- This part joins a folding rotor arm to the frame corner of a spraying drone. 4,800 are needed a year.
- Datum: the frame corner on the arm's axis; x outward, y to the side the arm folds to, z up.
- Frame plates, 3 mm thick, lie above and below, 63.5 mm apart. Each has M5 clearance holes at x = -27 and 11, y = ±22, and 6.1 mm dowel holes at x = -8, y = ±22. The four lower screws also hold a landing leg's socket under the plate.
- The arm turns on a vertical 12 mm pin at (26, 40). Its lug with bushes is 51.7 mm high, and it swings up to 129°.
- Spread, the arm's 56 mm barrel lies on the axis from x = 51 to 66. A screwed sleeve draws over the joint there, with a 5° cone 63 mm across at x = 48.
- A switch watching the sleeve's rim takes M3 screws at x = 28, z = ±6, on the -y side. A lead clamp takes an M4 screw at x = -8 through the same side.
- Power leads, a signal lead and a hose pass through and swing with the arm.
- Load: 343 N of lift at x = 660. Pesticide and rain.

The leads have to follow the arm as it swings, so the socket is a channel that is open toward the fold. That also lets a die draw it in one direction. It is die-cast in A380, then faced, turned and reamed where it mates. Pesticide and rain creep into every joint, so the machined part gets a chromate (trivalent) conversion coat all over, about 1 µm thick, and then paint. The mating faces, bores and threads are masked from the paint, since it would use up the barrel's 0.1 mm of play; there the conversion coat alone guards the metal.

At the dowels the lift makes 343 N x 668 mm = 229 N m. Over 66.5 mm between the plates' middles that is 3.4 kN, which two pressed 6 mm dowels on each face bear at about 61 MPa. Against the lift the M5 threads only clamp, but the lower four also hold a landing leg. Their 6.3 mm of thread in A380 strips at about 11 kN, and an M5 screw of A4-80 yields at 8.5 kN, so the screw gives first.

The outer end is a half-round horn on the -y side. Inside, it is bored 56.1 mm for the barrel; outside, it carries the 5° cone for the sleeve. Both are turned in one chucking, so the wedge pulls true. A 15° lead-in, 3.5 mm long, draws in an arm that isn't quite home.

Two ears, 5.75 mm thick and 52 mm apart, hold the pin. The back wall is 4 mm and takes the switch and the lead clamp.

CAD program (build123d, mm):

```python
"""Arm socket."""

import math
from functools import cache
from typing import NamedTuple
from build123d import *

RAIL_H = 63.5
SOCKET_DOWEL = (6, 8)
DOWEL_PLAY = 0.1
DRAFT = 1
SHUT_OFF = 3
FACING_STOCK = 0.4
PIN_AT = (26, 40)
PIN_D = 12
BUSH_FLANGE_D = 20
EAR_R = 12
EAR_GAP = 52
SOCKET_BACK, SOCKET_FRONT = -36, 38
SOCKET_SCREWS, SOCKET_DOWELS = [(u, v) for u in (-27, 11) for v in (-22, 22)], [(-8, v) for v in (-22, 22)]
HORN_D, HORN_START, HORN_END, HORN_TAPER = 63, 48, 66, 5  # the sleeve wedges on this cone, which takes up all play and holds it against turning
LEAD_IN, LEAD_IN_ANGLE = 3.5, 15  # on horn and sleeve: they draw in an arm that is 3 degrees short
BARREL_D = 56
UP, DOWN = Vector(0, 0, 1), Vector(0, 0, -1)
ALONG_X, ALONG_Y = Plane.YZ, Plane(origin=(0, 0, 0), x_dir=(-1, 0, 0), z_dir=(0, 1, 0))
TAP_PITCH = {3: 0.5, 4: 0.7, 5: 0.8, 6: 1, 8: 1.25}
CLEARANCE = {3: 3.4, 4: 4.5, 5: 5.5, 6: 6.6, 8: 9}


def tan(degrees):
    return math.tan(math.radians(degrees))


def outline(*corners):
    """A face through corners (x, y) or (x, y, radius)."""
    face = Face(Wire.make_polygon([c[:2] for c in corners]))
    for radius in {c[2] for c in corners if c[2:] and c[2]}:
        face = face.fillet_2d(radius, [face.vertices().sort_by_distance((*c[:2], 0))[0] for c in corners if c[2:] == (radius,)])
    return face


def oblong(x0, x1, y0, y1, radius=0):
    return outline((x0, y0, radius), (x1, y0, radius), (x1, y1, radius), (x0, y1, radius))


def both_flanks(corners):
    """Corners on +y, and their mirror images."""
    return [*corners, *((c[0], -c[1], *c[2:]) for c in reversed(corners) if c[1])]


def pad(faces, start, end, draft=0, on=Plane.XY, mode=Mode.ADD):
    """Extrudes a face, or a list of them, from start to end along the plane's normal; draft narrows it toward the end."""
    faces, over = faces if isinstance(faces, list) else [faces], Rot(180 * (end < start), 0, 0)
    if not draft:
        return extrude([on.offset(start) * face for face in faces], end - start, dir=on.z_dir, mode=mode)
    upright = [Face.make_rect(2000, 2000).intersect(over * face).faces()[0] for face in faces]
    solids = [Solid.extrude_taper(face, (0, 0, abs(end - start)), draft) for face in upright]
    return add([on.offset(start).location * over * (s if s.center().Z > 0 else s.mirror(Plane.XY)) for s in solids], mode=mode)


def boss(d, start, end, at=((0, 0),), draft=0, on=Plane.XY, mode=Mode.ADD):
    """Round bosses or pockets, d across at start."""
    height, foot = abs(end - start), (Align.CENTER, Align.CENTER, Align.MIN)
    with Locations([on.location * Pos(x, y, start) * Rot(180 * (end < start), 0, 0) for x, y in at]):
        if draft:
            Cone(d / 2, d / 2 - height * tan(draft), height, align=foot, mode=mode)
        else:
            Cylinder(d / 2, height, align=foot, mode=mode)


def spin(corners, on=Plane.XY, mode=Mode.ADD):
    """Revolves corners (radius, height) about the plane's normal."""
    return revolve(on.location * (Plane.XZ * outline(*corners)), Axis(on.origin, on.z_dir), mode=mode)


class Drilled(NamedTuple):
    """A hole from its mouth along a way; depth is that of its full diameter."""
    at: tuple
    along: tuple
    d: float
    depth: float
    tap: float = 0
    tap_depth: float = 0
    pitch: float = 0
    countersink: float = 0
    ream: float = 0


def tapped(at, along, size, depth, pitch=0):
    lead = pitch or TAP_PITCH[size]
    return Drilled(at, along, round(size - lead, 1), depth + 2 * lead, size, depth, pitch)


def dowel_hole(at, along, d, thickness, press=False):
    """Right through, with a lead-in: reamed for a press, or drilled for a slip fit."""
    return Drilled(at, along, d - 0.2 if press else d + DOWEL_PLAY, thickness + 1, countersink=d + 0.8, ream=d - 0.02 if press else 0)


def drill(holes):
    bits = []
    for h in holes:
        wide, tip = (h.ream or h.d) / 2, h.d / 2 / tan(59)
        thread = [(h.tap / 2, h.tap_depth), (wide, h.tap_depth)] if h.tap else []
        top = h.tap / 2 or wide
        mouth = [(h.countersink / 2, 0), (top, h.countersink / 2 - top)] if h.countersink else [(top, 0)]
        section = Plane.XZ * outline((0, 0), *mouth, *thread, (wide, h.depth), (0, h.depth + tip))
        bits.append(seat(h.at, h.along) * Solid.revolve(section, 360, Axis.Z))
    if bits:
        add(bits, mode=Mode.SUBTRACT)


def seat(at, facing=UP):
    """A place at a point, with z facing that way; for a hole, that is into the metal."""
    return Plane(origin=at, z_dir=facing).location


SOCKET_STOCK = 0.3
SOCKET_TAPS = [tapped((u, v, side * RAIL_H / 2), (0, 0, -side), 5, 9) for u, v in SOCKET_SCREWS for side in (-1, 1)]
PIN_BORE = Drilled((*PIN_AT, RAIL_H / 2), DOWN, PIN_D - 0.2, RAIL_H + 1, countersink=PIN_D + 0.6, ream=PIN_D)
SWITCH_SCREWS = [(28, z) for z in (-6, 6)]
LEAD_CLAMP_AT = -8
SOCKET_WALL = 4
SOCKET_JIG_HOLES = [*(tapped((u, -HORN_D / 2, z), (0, 1, 0), 3, 5) for u, z in SWITCH_SCREWS), Drilled((LEAD_CLAMP_AT, -HORN_D / 2, 0), (0, 1, 0), CLEARANCE[4], 5),
                    *(dowel_hole((u, v, side * RAIL_H / 2), DOWN * side, SOCKET_DOWEL[0], 7, True) for u, v in SOCKET_DOWELS for side in (-1, 1))]


def cone(x, play=0):
    """A point of the lock's cone."""
    return HORN_D / 2 - (x - HORN_START) * tan(HORN_TAPER) + play, x


HORN_CONE = [(cone(HORN_END - LEAD_IN)[0] - LEAD_IN * tan(LEAD_IN_ANGLE), HORN_END), cone(HORN_END - LEAD_IN), cone(HORN_START - 2)]
HORN_SEAT = [(BARREL_D / 2 + 0.05, HORN_END), (BARREL_D / 2 + 0.05, SOCKET_FRONT + 0.6), (EAR_GAP / 2 - 1.5, SOCKET_FRONT + 0.6)]


def socket_room(mode=Mode.SUBTRACT):
    """The channel for the cables and the half bore for the arm's barrel; both open toward the fold."""
    back, half = SOCKET_WALL - HORN_D / 2, EAR_GAP / 2 - 1.1
    loft([ALONG_Y.offset(v) * oblong(-SOCKET_FRONT + 6 - grow, 45, -half - grow, half + grow, 3) for v, grow in ((back, 0), (back + 90, 90 * tan(0.6)))], ruled=True, mode=mode)
    pad(outline((0, -half - 0.3), (60, -half - 0.9), (60, half + 0.9), (0, half + 0.3)), SOCKET_FRONT - 8, SOCKET_FRONT + 5, 0, ALONG_X, mode)
    boss(2 * half + 0.6, SOCKET_FRONT - 8, SOCKET_FRONT + 1, on=ALONG_X, mode=mode)
    boss(BARREL_D - 2 * SOCKET_STOCK, SOCKET_FRONT + 0.9, HORN_END + 3, on=ALONG_X, mode=mode)


@cache
def socket_casting():
    (u, v), half, back = PIN_AT, RAIL_H / 2 + SOCKET_STOCK, -HORN_D / 2
    with BuildPart() as horn:
        spin([(0, SOCKET_FRONT - 2), (HORN_D / 2, SOCKET_FRONT - 2), (HORN_D / 2, HORN_START - 1), cone(HORN_START + 2, FACING_STOCK), *((r + FACING_STOCK, x) for r, x in HORN_CONE[1::-1]), (0, HORN_END)], ALONG_X)
        pad(oblong(-HORN_END, 0, -40, 40), 0, -40, DRAFT, ALONG_Y, Mode.INTERSECT)
    with BuildPart() as socket:
        plan = [(SOCKET_BACK - back * tan(SHUT_OFF), back, 1), (SOCKET_FRONT, back, 1), (SOCKET_FRONT + 0.6, 0), (SOCKET_FRONT - 0.2, v + EAR_R, EAR_R - 0.4), (u - EAR_R, v + EAR_R, EAR_R), (u - 2 * EAR_R, 30, 8), (SOCKET_BACK + 0.6, 30, 5), (SOCKET_BACK, 0)]
        pad(outline(*plan), -half - 1, half + 1)
        pad(outline(*both_flanks([(back - 1, half + 0.25), (0, half + 0.55), (v + EAR_R + 1, half)])), -50, 50, 0, ALONG_X, Mode.INTERSECT)
        add(horn.part)
        socket_room()
    return socket.part


EAR_FLOOR = PIN_AT[1] - BUSH_FLANGE_D / 2 - 0.5

with BuildPart() as socket:
    add(socket_casting())
    pad(oblong(-60, 80, -60, 60), -RAIL_H / 2, RAIL_H / 2, mode=Mode.INTERSECT)
    pad(oblong(SOCKET_BACK - 1, 50, EAR_FLOOR, 60), -EAR_GAP / 2, EAR_GAP / 2, mode=Mode.SUBTRACT)
    spin([*HORN_CONE, (HORN_D / 2 + 2, HORN_CONE[-1][1]), (HORN_D / 2 + 2, HORN_END)], ALONG_X, Mode.SUBTRACT)
    spin([(0, HORN_END), *HORN_SEAT[:2], (0, HORN_SEAT[1][1])], ALONG_X, Mode.SUBTRACT)
    drill([*SOCKET_TAPS, PIN_BORE, *SOCKET_JIG_HOLES])

result = socket.part
```
